We need the plate that stands a 14 kg gearmotor on top of a column, in line with a vertical ball screw. Their coupling is rigid, so the motor must be set true to the screw and stay there. The screw's own bearings take its thrust.

From the centre of the column's front face, y pointing back:
- The seat is the milled top of the front wall: 240 mm wide, y = 0 to 30 mm. The other walls end 1 mm lower and reach back to y = 130 mm.
- The seat has M10 threads at x = ±30 and ±88 mm, y = 15 mm.
- The screw axis is at x = 0, y = −35 mm.
- The motor has a 50 mm spigot, 5 mm long, and M8 bolts at ±78 mm across and ±67 mm along y from the axis. Its flange covers x = −95 to 101 mm and y = −117 to 47 mm.
- Motor torque peaks at 18 N m.

Sixty a year, indoors.

The motor's weight acts 50 mm in front of the seat's middle: 14 × 9.81 × 0.05 = 7 N m. That is little, but any tilt goes straight into a rigid coupling, so I choose a 24 mm plate of S235, milled. It measures 250 × 247 mm, reaches the front of the motor's flange and closes the column's top behind.

Only the milled front wall carries it. Four M10 screws hold it there, in counterbores 11 mm deep, because the motor's flange lies over their heads.

A through bore of 50 mm with a lead-in centres the spigot and lets the shaft pass. The M8 threads go right through the plate.

Screw clearance lets the cap be shifted until the bore runs true to the ball screw. Two 8 mm dowels then fix it. They sit at x = ±110 mm, outside the motor's flange, so they stay within reach.

CAD program (OpenSCAD, mm):

```openscad
// Column cap.

$fn = 96;
eps = 0.01;

SIDES = [-1, 1];
CLEAR = 11;  // M10
COUNTERBORE = 18;
COUNTERBORE_DEPTH = 11;
COLUMN_D = 130;
FACE_T = 30;
CAP_W = 250;
CAP_FRONT = -117;
CAP_T = 24;
CAP_SCREWS = [for (x = [-88, -30, 30, 88]) [x, FACE_T / 2]];
CAP_DOWELS = [for (s = SIDES) [s * 110, FACE_T / 2]];
DOWEL_D = 8;
MOTOR_SPIGOT = 50;
LIFT_SCREW_Y = -35;
LIFT_MOTOR_BOLTS = [for (a = SIDES, b = SIDES) [a * 78, b * 67]];
MOTOR_BOLT_D = 8;

// Holes down from the top face.
module drilled(spots, d, depth) {
    through = depth >= CAP_T ? eps : 0;
    for (p = spots)
        translate([p[0], p[1], CAP_T - depth - through])
            cylinder(d = d, h = depth + through + eps);
}

module counterbored(spots) {
    drilled(spots, CLEAR, CAP_T);
    drilled(spots, COUNTERBORE, COUNTERBORE_DEPTH);
}

module lead_in(spots, d, size = 0.5) {
    for (p = spots)
        translate([p[0], p[1], CAP_T - 2 * size])
            cylinder(r1 = d / 2 - size, r2 = d / 2 + size + eps, h = 2 * size + eps);
}

difference() {
    translate([-CAP_W / 2, CAP_FRONT, 0])
        cube([CAP_W, COLUMN_D - CAP_FRONT, CAP_T]);

    drilled([[0, LIFT_SCREW_Y]], MOTOR_SPIGOT, CAP_T);
    lead_in([[0, LIFT_SCREW_Y]], MOTOR_SPIGOT);
    counterbored(CAP_SCREWS);
    drilled(CAP_DOWELS, DOWEL_D, CAP_T);
    translate([0, LIFT_SCREW_Y, 0])
        drilled(LIFT_MOTOR_BOLTS, MOTOR_BOLT_D, CAP_T);
}
```
